- Leads a motor's cable out through the top of its rear cap and covers the opening for the leads.
- Datum: the cap's flat top, on the cable's axis. Front is toward the stator.
- The flat runs from 7.9 mm in front of the axis to 9.1 mm behind it. In front of it the stator stands 0.65 mm higher.
- The opening is 7 mm wide and runs from 3.5 mm behind the axis to the flat's front edge.
- Cable: 7 mm across. A rubber cone grips it, 11.6 mm across at the datum and 10.2 mm at 8.6 mm up.
- Two M3 x 10 pan screws, heads 5.6 mm across, 11.3 mm to each side. They must enter the cap by 4 mm.
- Load: a 50 N tug upward.
- 6,000 a year.

The tug pushes the rubber cone up into this piece, so it is a stiff shell in glass-filled nylon, held down on both sides. Its hollows open downward and its screw wells upward, so a two-plate mould that parts on the seat can make it.

The base is 15.6 x 35 mm and the walls lean in to 13 x 29 mm at 11 mm height. A plain sloping front would leave only 1.4 mm beside the top of the cone. The front therefore swells round the cable and keeps about 2.8 mm there. The swell hangs over the stator, so its underside is cut back by 0.8 mm.

Above the cone, the cable's hole tapers from 7.3 to 7.2 mm and ends in a low collar. The screw heads sit 6 mm up in open wells, which leaves 4 mm of thread for the cap. Small pockets from below keep the thick ends from sinking as they cool.

The part in build123d (millimetres):

```python
"""Cable outlet."""

import math
from build123d import *

LOW_CORE_DRAFT = 3
EDGE_R = 0.6
CLEAR = {3: 3.4, 4: 4.5}
OUTLET_H = 11
OUTLET_BASE = (15.6, 35)
OUTLET_TOP = (13, 29)
OUTLET_LEAN = 0.3
COLLAR_D, COLLAR_H, CABLE_D = 12, 1, 7
SWELL_D, SWELL_TOP_D, SWELL_X, SWELL_Z = 15.6, 12, -1.5, 0.8  # the front wall swells round the cable, out over the stator
OUTLET_SCREW_Y, WELL_W, WELL_Z, HEAD_SINK_D, HEAD_Z = 11.3, 7, 7.2, 6.2, 6
GRIP_D = 11.6
GRIP_TOP_D = 10.2
GRIP_H = 8.6
BASE = (Align.CENTER, Align.CENTER, Align.MIN)


def slope(degrees):
    return math.tan(math.radians(degrees))


def turned(profile):
    """A body of revolution about Z from (radius, z) points."""
    with BuildPart() as body:
        with BuildSketch(Plane.XZ):
            Polygon(*profile, align=None)
        revolve(axis=Axis.Z)
    return body.part


def core_pin(d, depth, draft=LOW_CORE_DRAFT, nose=EDGE_R):
    """A tapered core, d across at z = 0."""
    with BuildPart() as pin:
        Cone(d / 2 - depth * slope(draft), d / 2, depth, align=(Align.CENTER, Align.CENTER, Align.MAX))
        if nose:
            fillet(pin.edges().sort_by(Axis.Z)[0], nose)
    return pin.part


def from_top(z, points=((0, 0),)):
    return [Pos(x, y, z) for x, y in points]


def grip_cone():
    return turned([(0, 0), (GRIP_D / 2, 0), (GRIP_TOP_D / 2, GRIP_H), (0, GRIP_H)])


def outlet_shell():
    """The outlet's outside, with its screw wells."""
    with BuildPart() as outlet:
        with BuildSketch():
            RectangleRounded(*OUTLET_BASE, 0.8)
        with BuildSketch(Plane.XY.offset(OUTLET_H)):
            with Locations((OUTLET_LEAN, 0)):
                RectangleRounded(*OUTLET_TOP, 0.8)
        loft(ruled=True)
        with Locations((SWELL_X, 0)):
            Cone(SWELL_D / 2, SWELL_TOP_D / 2, OUTLET_H, align=BASE)
        fillet(outlet.edges().filter_by(lambda e: OUTLET_H / 3 < e.center().Z < 2 * OUTLET_H / 3 and e.center().X < 0 and 1 < abs(e.center().Y) < SWELL_D / 2), 4)
        fillet(outlet.faces().sort_by(Axis.Z)[-1].edges(), 0.5)
        with Locations((0, 0, OUTLET_H - 0.6)):
            Cone(COLLAR_D / 2, COLLAR_D / 2 - 0.15, COLLAR_H + 0.6, align=BASE)
        fillet(outlet.faces().sort_by(Axis.Z)[-1].edges(), 0.8)
        with BuildSketch(Plane.XY.offset(WELL_Z)):
            with Locations((0, OUTLET_SCREW_Y + WELL_W), (0, -OUTLET_SCREW_Y - WELL_W)):
                SlotCenterToCenter(2 * WELL_W, WELL_W, rotation=90)
        extrude(amount=OUTLET_H, taper=-1, mode=Mode.SUBTRACT)
        with Locations(from_top(WELL_Z, [(0, OUTLET_SCREW_Y), (0, -OUTLET_SCREW_Y)])):
            add(core_pin(HEAD_SINK_D, WELL_Z - HEAD_Z, 1, nose=0), mode=Mode.SUBTRACT)
    return outlet.part


def outlet_hollows():
    """What the core forms from below"""
    with BuildPart() as hollows:
        add(grip_cone())
        Cone(CABLE_D / 2 + 0.25, CABLE_D / 2 + 0.1, OUTLET_H + COLLAR_H, align=BASE)
        with Locations((0, OUTLET_SCREW_Y), (0, -OUTLET_SCREW_Y)):
            Cone(CLEAR[3] / 2 + 0.1, CLEAR[3] / 2, HEAD_Z, align=BASE)
        with BuildSketch():  # pockets that keep the walls even
            with GridLocations(9, 21.8, 2, 2):
                RectangleRounded(2.4, 9.2, 1)
        extrude(amount=HEAD_Z - 1, taper=1.5)
        with GridLocations(8.9, 14.8, 2, 2):
            Cone(0.9, 0.75, GRIP_H, align=BASE)
        with Locations((-OUTLET_BASE[0] / 2 + 0.1, 0)):  # the swell clears the stator
            Box(2, SWELL_D, SWELL_Z, align=(Align.MAX, Align.CENTER, Align.MIN))
    return hollows.part


with BuildPart() as outlet:
    add(outlet_shell())
    add(outlet_hollows(), mode=Mode.SUBTRACT)

result = outlet.part
```
